Between a drone's two main plates, 36 mm apart, the right side of the electronics bay needs closing. The piece must also carry about 360 N of fore-and-aft shear from the front arm in a hard landing, passed on by the spacers.

From the craft's centre (x right, y aft, z up, mm; right is as seen from in front, facing the nose), six Ø6 spacers stand at (67,-169), (70,-143), (70,-52), (53,-36), (53,26) and (53,88). They must not turn while their screws are tightened. The bay's wall runs from the nose at y = -181 to a heat sink's end at (60,113).

A circuit board reaches x = 71 from y = -135 to -61. Outside it, a stop post's face stands at x = 74.5, y = -70. The arm's wire bundle, about 6 mm thick, crosses the wall at (71.5,-158), 24 mm above the floor, and is laid in from above. Warm air must get out near the waist. Outdoor use, light rain; 300 a year.

The wall bends round six spacers and has to hold wires as well. At 300 a year that suits powder-printed PA12, which needs no mould and allows the sleeves and clip in one piece.

The wall is 1.5 mm thick, except on the slant between the spacers at (70,-52) and (53,-36). It is offset sideways, so there it is only 1.5 × 16 / 23.3 = 1.0 mm through. That still prints, and the slant is not counted on for the shear. The wall is drawn 35.8 mm high to stay clear of the plates. Powder printing holds about ±0.3 mm, so a panel can come out at 36.1 mm and hold them apart: each is measured, and any over 36 mm is rubbed down before its spacers are bonded in. Sleeves with a 6.4 mm bore fit round the 6 mm spacers and leave 0.2 mm all round for adhesive. The bond passes the shear and stops the spacers turning.

Between the two shoulder spacers, 91 mm apart, the wall thickens to 2.5 mm. It fills x = 71.5 to 74, leaving 0.5 mm to the board and 0.5 mm to the stop post. The average shear there is 360 / (91 × 2.5) = 1.6 MPa.

A 6.3 mm ring with a 4.4 mm gap at the top lets the wires be pressed in and keeps them there. Ten upright slots, 1.5 × 10 mm, vent the waist.

CAD program (FreeCAD, mm):

```python
"""Right side panel."""

import FreeCAD as App
import Part
from FreeCAD import Vector

BAY_H = 36
SIDE_X = 53
SIDE_Y = 26
SIDE_PITCH = 62
NOSE_SPACER = (67, -169)
SHOULDER_SPACERS = [(70, -143), (70, -52)]
SIDE_SPACERS = [NOSE_SPACER, *SHOULDER_SPACERS, *[(SIDE_X, SIDE_Y + k * SIDE_PITCH) for k in (-1, 0, 1)]]
CLIP_BORE, CLIP_WALL, CLIP_W, CLIP_GAP = 6.3, 1.3, 4, 4.4  # each arm's wires leave the bay through a clip in its wall
FRONT_CLIP = (71.5, -158, 24)
PANEL_T, PANEL_H, PANEL_OFFSET, SLEEVE_BORE, VENT, VENT_Z = 1.5, 35.8, 2.5, 6.4, (1.5, 10), 26  # the panels close the bay, and are the frame's shear webs
SHOULDER_WEB_T = 2.5  # the long span that carries the front arms' load
SIDE_LINE = [(x + PANEL_OFFSET, y) for x, y in [(NOSE_SPACER[0], -181), *SIDE_SPACERS, (56, 111.5)]]  # from the nose to the rear heat sink


def rods(d, low, high, at):
    return [Part.makeCylinder(d / 2, high - low, Vector(x, y, low)) for x, y in at]


def panel_wall(line):
    """A panel's wall, on the +x side of a line."""
    corners = [*line, *[(x + PANEL_T, y) for x, y in reversed(line)]]
    points = [Vector(x, y, 0) for x, y in corners]
    return Part.Face(Part.makePolygon(points + points[:1])).extrude(Vector(0, 0, PANEL_H))


def sleeves(body, spacers):
    body = body.multiFuse(rods(SLEEVE_BORE + 2 * PANEL_T, 0, PANEL_H, spacers)).removeSplitter()
    return body.cut(rods(SLEEVE_BORE, 0, PANEL_H, spacers))


def lead_clip(body, x, y, z):
    """A ring in a wall, open at the top, that an arm's wires are pressed into."""
    along = Vector(1, 0, 0)
    ring = Part.makeCylinder(CLIP_BORE / 2 + CLIP_WALL, CLIP_W, Vector(x - CLIP_W / 2, y, z), along)
    bore = Part.makeCylinder(CLIP_BORE / 2, 2 * CLIP_W, Vector(x - CLIP_W, y, z), along)
    gap = Part.makeBox(2 * CLIP_W, CLIP_GAP, BAY_H - z, Vector(x - CLIP_W, y - CLIP_GAP / 2, z))
    return body.fuse(ring).removeSplitter().cut(bore).cut(gap)


def vents(count, x, depth, at):
    """Rows of upright slots, cut along +x from x."""
    r = VENT[0] / 2
    h = VENT[1] / 2 - r
    slots = []
    for u in at:
        for k in range(count):
            y = u + 8 * (k - (count - 1) / 2)
            a, b = Vector(x, y - r, VENT_Z - h), Vector(x, y + r, VENT_Z - h)
            c, d = Vector(x, y + r, VENT_Z + h), Vector(x, y - r, VENT_Z + h)
            wire = Part.Wire([
                Part.Arc(a, Vector(x, y, VENT_Z - h - r), b).toShape(),
                Part.LineSegment(b, c).toShape(),
                Part.Arc(c, Vector(x, y, VENT_Z + h + r), d).toShape(),
                Part.LineSegment(d, a).toShape(),
            ])
            slots.append(Part.Face(wire).extrude(Vector(depth, 0, 0)))
    return slots


panel = panel_wall(SIDE_LINE)
(x, front), (_, back) = SHOULDER_SPACERS
outside = x + PANEL_OFFSET + PANEL_T
web = Part.makeBox(SHOULDER_WEB_T, back - front, PANEL_H, Vector(outside - SHOULDER_WEB_T, front, 0))
panel = panel.fuse(web).removeSplitter()
panel = sleeves(panel, SIDE_SPACERS)
panel = lead_clip(panel, *FRONT_CLIP)
panel = panel.cut(vents(5, SIDE_X - 6, 12, [SIDE_Y + s * SIDE_PITCH / 2 for s in (-1, 1)]))

result = panel.removeSplitter()
Part.show(result)
```
